Two upright guide rods, 30 mm in diameter, sit between two horizontal plates in a pallet truck's lift frame. Each rod end needs a cap that holds the rod endwise; that makes 800 a year.

Datum is the rod's axis, on the plate's outer face. Each rod end has an M10 thread. At the top the rod lies flush in a 30.1 mm hole. At the bottom a 24 mm spigot, ending 0.5 mm inside the plate, sits in a 24 mm hole. For one of the two rods these holes are slots, 2 mm longer than wide, so that it can be set sideways. Sliding bushes drag on a rod with less than 1 kN. Beside the lower caps a steel wall, fillet-welded to the plate, stands 21 mm from the axis. Indoors, dusty.

A disc with one hole and one straight edge does the job at both ends, so all four can be the same. It is laser cut from 5 mm S235, tumbled to take off the burr, and zinc plated.

The disc has to bridge the longest opening, the upper slot at 32.1 mm. At 42 mm diameter it keeps 5 mm of land at each end of the slot, or 4 when the rod is set fully to one side.

That size just reaches the wall beside the lower caps, and the wall's weld takes up the corner. A fillet of 4 mm leg starts 17 mm from the axis, so a full disc would overlap it by 4 mm and neither lower cap would lie flat on the plate.

The disc therefore has one straight edge, 16 mm from the axis. Turned to the wall, it leaves 5 mm for the weld, or 4 with the rod set fully that way, and nothing has to be filed. The frame's designer is asked to keep the weld's leg there to 4 mm at most; this is the design's tight spot. The 11 mm hole lets a cap shift 0.5 mm away from the weld on its M10 screw. At the lower slot the straight edge keeps 3 mm of land, or 2 with the rod set fully away from the wall. At the upper slot this edge goes along a long side, which lies only 15 mm from the axis.

The part in CadQuery (millimetres):

```python
"""Guide cap."""

import cadquery as cq

CLEAR = {3: 3.4, 4: 4.5, 5: 5.5, 6: 6.6, 8: 9, 10: 11, 12: 13.5}  # ISO 273 clearance holes
GUIDE_CAP_T = 5
GUIDE_CAP_EDGE = 16  # from the axis to the straight edge, which clears the weld beside the lower caps

cap = (
    cq.Workplane("XY")
    .circle(42 / 2)
    .circle(CLEAR[10] / 2)
    .extrude(GUIDE_CAP_T)
)
cap = cap.cut(
    cq.Workplane("XY")
    .center(0, GUIDE_CAP_EDGE + 5)
    .rect(42, 10)
    .extrude(GUIDE_CAP_T)
)  # straight edge

result = cap
```
